- Supports a cabinet door that carries a heavy cooler: as the door shuts, the roller runs up on the frame's sill and takes over weight if the door has sagged.
- Datum: the axle's centre. The sill lies 15 mm below it when the door hangs true. It is painted sheet steel, with its front edge rounded by 3.5 mm.
- The axle is 7.9 mm in diameter, with 10.4 mm between the bracket's face and a 12 mm head.
- Worst load: 62 kg at 0.3 m from the hinge pins, taken by the roller at 0.434 m: 62 x 9.81 x 0.3 / 0.434 = 420 N.
- It rolls about 30 mm each time, by hand. No lubrication; dust and oil mist.
- The sill's paint should last.
- Quantity: 300 a year.

The roller must carry 420 N, run dry on its axle and spare the sill's paint. Acetal does this: it slides on steel without grease and is softer than the sheet under the paint.

- **Diameter:** 30 mm, twice the 15 mm from axle to sill. A door that hangs true just touches; one that has sagged is lifted as the roller climbs the sill's rounded edge.
- **Width:** 10 mm, which leaves 0.4 mm of end play on the axle.
- **Bore:** 8 mm on the 7.9 mm axle. The pressure there is 420 / (7.9 x 10) = 5.3 N/mm².
- **Edges:** 1 mm chamfers on the tread, so that no sharp corner scores the paint.

It is turned from bar, with tread and bore cut in one chucking so that they run true to each other.

The model, in CadQuery:

```python
"""Roller. Rides up on the sill and takes the cooler's weight as the door shuts."""

import cadquery as cq

ROLLER_D = 30
ROLLER_BORE = 8

result = (
    cq.Workplane("XY")
    .circle(ROLLER_D / 2)
    .extrude(10)
    .edges("%CIRCLE")
    .chamfer(1)
    .faces(">Z")
    .workplane()
    .hole(ROLLER_BORE)
)
```
